Behind this panel runs a robot's right drive wheel. It fills the side of a round base between other panels, and it gets scraped along walls.

Heights are from the floor, bearings from the front toward the robot's right, radii from its axis, mm.

1. Front panel: outer radius 231.5; its edge is at 57.4° up to a height of 177.2, and at 54.9° above.
2. Rear panel: same radius, edge at 122.6°.
3. Skirt below: top edge at 68 as far as 62°, falling to 48 at 78°, then level.
4. A sensor slot begins above 222.
5. The wheel reaches out to radius 220.
6. Seams even, under 1 mm.
7. It draws off outward, and a spare must be cheap at 300 a year.
8. Disinfectant wipes.
9. Four ABS blocks with M4 inserts are bonded inside it, at 63° and 117°. Screws hold the lower two, which stand at 30, through skirt and base plate, and the upper two, which end at 218, through the slot's floor.

All the edges are set by neighbours; what is left to choose is the sheet and how to shape it. Since the panel curves in one direction only, it is cut flat on a router from 3 mm ABS and bent hot over a drum. A laser would melt the edges and give off hydrogen cyanide. No mould is needed, so a scraped panel is cheap to replace.

At an outer radius of 231.5 mm it lies flush with the panels beside it. Its inside, at 228.5, leaves 8 mm to the wheel for a dent or a flexing wall.

Each edge stands 0.8 mm off its neighbour. That hides small errors of the hot bend and still looks like a seam. The front edge is at 57.6° and steps forward to 55.1° above 178 mm; the rear edge is at 122.4°. The lower edge follows the skirt, from 68.8 mm down to 48.8 mm.

The wall has no lips or hooks, but its lower blocks stand behind the skirt. With the skirt off and the upper two screws out, it comes straight off outward.

CAD program (CadQuery, mm):

```python
"""Right cover. z is the height from the floor, and the front is -y. The functions count bearings toward +x, the robot's left; side = -1 turns them to its right."""

import math
import cadquery as cq

WALL = 3  # thickness of the sheet
SEAM = 0.8  # gap between two covers


def sin(degrees):
    return math.sin(math.radians(degrees))


def cos(degrees):
    return math.cos(math.radians(degrees))


def tan(degrees):
    return math.tan(math.radians(degrees))


def polar(radius, bearing, z=0):
    return cq.Vector(radius * sin(bearing), -radius * cos(bearing), z)


def facing(radius, bearing, z):
    """A plane on a round wall: its normal points outward, its y axis up the wall."""
    return cq.Plane(polar(radius, bearing, z), cq.Vector(cos(bearing), sin(bearing), 0), polar(1, bearing))


SKIRT_FRONT_Z, SKIRT_SIDE_Z = 68, 48
SKIRT_RAMP = (62, 78)  # bearings between which the top edge falls
SEAM_BEARING, JOG_BEARING, JOG_Z = 55, 57.5, 178
REAR_SEAM_BEARING = 122.5  # with the rear skirt off, the side and rear covers draw off outward
COVER_R, COVER_TOP = 231.5, 222


def curved_wall(radius, thickness, heights, bearings):
    """Part of a tube's wall, between two heights and two bearings."""
    return (
        cq.Workplane(cq.Plane(cq.Vector(0, 0, 0), polar(1, bearings[0]), polar(1, bearings[0] - 90)))
        .moveTo(radius - thickness / 2, sum(heights) / 2)
        .rect(thickness, heights[1] - heights[0])
        .revolve(bearings[1] - bearings[0], (0, 0, 0), (0, 1, 0))
    )


def radial_window(bearing, corners):
    """A cutter whose flanks aim at the robot's axis. Each corner is (angle from the bearing, height)."""
    outlines = []
    for distance in (150, 260):
        plane = facing(distance, bearing, 0)
        points = [plane.toWorldCoords((distance * tan(angle), z, 0)) for angle, z in corners]
        outlines.append(cq.Wire.makePolygon(points, close=True))
    return cq.Workplane(obj=cq.Solid.makeLoft(outlines, True))


HALF_SEAM = math.degrees(SEAM / 2 / COVER_R)
SIDE_COVER_SPAN = (SEAM_BEARING + HALF_SEAM, REAR_SEAM_BEARING - HALF_SEAM)


def ramp(side, z_low, z_high, past):
    """The wedge over the skirt's falling edge on that side, reaching up or down to the height past."""
    half = side * (SKIRT_RAMP[1] - SKIRT_RAMP[0]) / 2
    return radial_window(side * sum(SKIRT_RAMP) / 2, [(-half, z_high), (half, z_low), (half, past), (-half, past)])


side = -1

result = (
    curved_wall(COVER_R, WALL, (SKIRT_SIDE_Z + SEAM, COVER_TOP), sorted(side * a for a in SIDE_COVER_SPAN))
    .cut(curved_wall(250, 60, (0, JOG_Z), sorted((side * 40, side * (JOG_BEARING + HALF_SEAM)))))
    .cut(curved_wall(250, 60, (0, SKIRT_FRONT_Z + SEAM), sorted((side * 40, side * SKIRT_RAMP[0]))))
    .cut(ramp(side, SKIRT_SIDE_Z + SEAM, SKIRT_FRONT_Z + SEAM, 0))
)
```
